This is the front wall of a laser cutter's cabinet. It frames a wide service door and closes the front edge of the worktop, where the operator leans.

Datum: the outer face, at the middle of the lower edge.

- The cabinet is 2,300 mm wide and 470 mm high here. The side walls end 1.5 mm behind the outer face.
- Two frame tubes run behind the skin, their front faces at 1.5 mm. They lie at heights of 1.5 to 41.5 and 428.5 to 468.5 mm.
- The door is 1,704 x 335 mm, centred, with its lower edge at 63 mm. It needs a 2 mm gap all round.
- Over the middle 1,704 mm, the next worktop sheet starts 40 mm behind the outer face at height 470 mm. Beyond that, the side walls form the worktop. A hood stands on them, its front flush with the outer face, from 855 mm either side of the middle outward.
- No sharp edge where the operator leans.
- 200 a year.

One sheet of 1.5 mm DC01 can be both wall and worktop edge, so it is laser cut and folded once. The blank is 2,300 mm wide, with a door opening of 1,708 x 339 mm that leaves the 2 mm gap.

Along the middle 1,704 mm the top folds back as a flange. The rounded fold is what the operator leans on, and the flange lies on the upper frame tube, which takes the weight. It ends 39 mm behind the face, leaving a 1 mm seam to weld to the next sheet.

Outside the flange the sheet runs up flat to 470 mm to cover the ends of the side walls. A 2 mm slit at each end of the fold keeps the bend from tearing the flat part. The hood covers the cut edge there, all but the 3 mm next to the fold, so the slits are welded up and ground smooth after folding. The opening stays clear of both tubes, by 19.5 mm below and 28.5 mm above, so the skin can be welded to them.

CAD program (build123d, mm):

```python
"""Front skin."""

from build123d import *

T = 1.5  # skins and doors; sheet is bent on an inside radius of its thickness unless another is given
BEND = 2 * T
RELIEF = 2  # slit at the end of a flange
HALF = 1150
Z_BASE = 385
Z_DECK = 855
DECK_SEAM = (39, 40)  # from the outer face to the end of this flange, and to the next worktop sheet
DOOR_GAP = 2
Z_DOOR = 448
FRONT_DOOR = (1704, 335)
BED = (1700, 1050)
BED_PLAY = 2
X_WELL = BED[0] / 2 + BED_PLAY
SIDES = (-1, 1)
RIGHT = (1, 0, 0)
BACK = (0, 1, 0)
FORE = (0, -1, 0)
CUT = Mode.SUBTRACT


def front_view(y=0, x0=0, z0=0):
    """A plane of x and z; it extrudes toward the front."""
    return Plane((-x0, y, -z0), x_dir=RIGHT, z_dir=FORE)


def side_view(x=0, y0=0, z0=0):
    """A plane of y and z; it extrudes toward the right."""
    return Plane((x, -y0, -z0), x_dir=BACK, z_dir=RIGHT)


def rect(u0, u1, v0, v1, r=0, mode=Mode.ADD):
    with Locations(((u0 + u1) / 2, (v0 + v1) / 2)):
        if r:
            RectangleRounded(abs(u1 - u0), abs(v1 - v0), r, mode=mode)
        else:
            Rectangle(abs(u1 - u0), abs(v1 - v0), mode=mode)


def folded(points, t=T, radius=None):
    """The section of a bent sheet: one face runs through the corner points, and the metal lies to its left."""
    inside = radius or t
    corners = [Vector(*p) for p in points]
    ways = [(b - a).normalized() for a, b in zip(corners, corners[1:])]
    lefts = [Vector(-w.Y, w.X) for w in ways]
    edges = [Edge.make_line(corners[k], corners[k] + lefts[k] * t) for k in (0, -1)]
    for shift in (0, t):
        last = corners[0] + lefts[0] * shift
        for corner, a, b, m, n in zip(corners[1:], ways, ways[1:], lefts, lefts[1:]):
            r = inside + t if a.cross(b).Z > 0 else -inside
            centre = corner + (m + n) * (r / (1 + m.dot(n)))
            arc = [centre - d * (r - shift) for d in (m, (m + n).normalized(), n)]
            edges += [Edge.make_line(last, arc[0]), Edge.make_three_point_arc(*arc)]
            last = arc[2]
        edges.append(Edge.make_line(last, corners[-1] + lefts[-1] * shift))
    add(Face(Wire.combine(edges)[0]))


def flange(plane, points, length, t=T, radius=None):
    with BuildSketch(plane) as section:
        folded(points, t, radius)
    extrude(section.sketch, length, dir=plane.z_dir)


def doorway(size, middle, bottom):
    rect(middle - size[0] / 2 - DOOR_GAP, middle + size[0] / 2 + DOOR_GAP, bottom - DOOR_GAP, bottom + size[1] + DOOR_GAP, mode=CUT)


def flange_notch(half, edge, way):
    """Room in a sheet's edge for a flange's bend, with a relief at each end."""
    rect(-half, half, edge - way * T, edge + way * BEND, mode=CUT)
    for s in SIDES:
        rect(s * half, s * (half + RELIEF), edge - way * T, edge + way * (BEND + T), mode=CUT)


with BuildPart() as skin:
    with BuildSketch(front_view(T, z0=Z_BASE)):
        rect(-HALF, HALF, Z_BASE, Z_DECK)
        flange_notch(X_WELL, Z_DECK, -1)
        doorway(FRONT_DOOR, 0, Z_DOOR)
    extrude(amount=T)
    flange(side_view(-X_WELL, z0=Z_BASE), [(DECK_SEAM[0], Z_DECK), (0, Z_DECK), (0, Z_DECK - 2 * BEND)], 2 * X_WELL)

result = skin.part
```
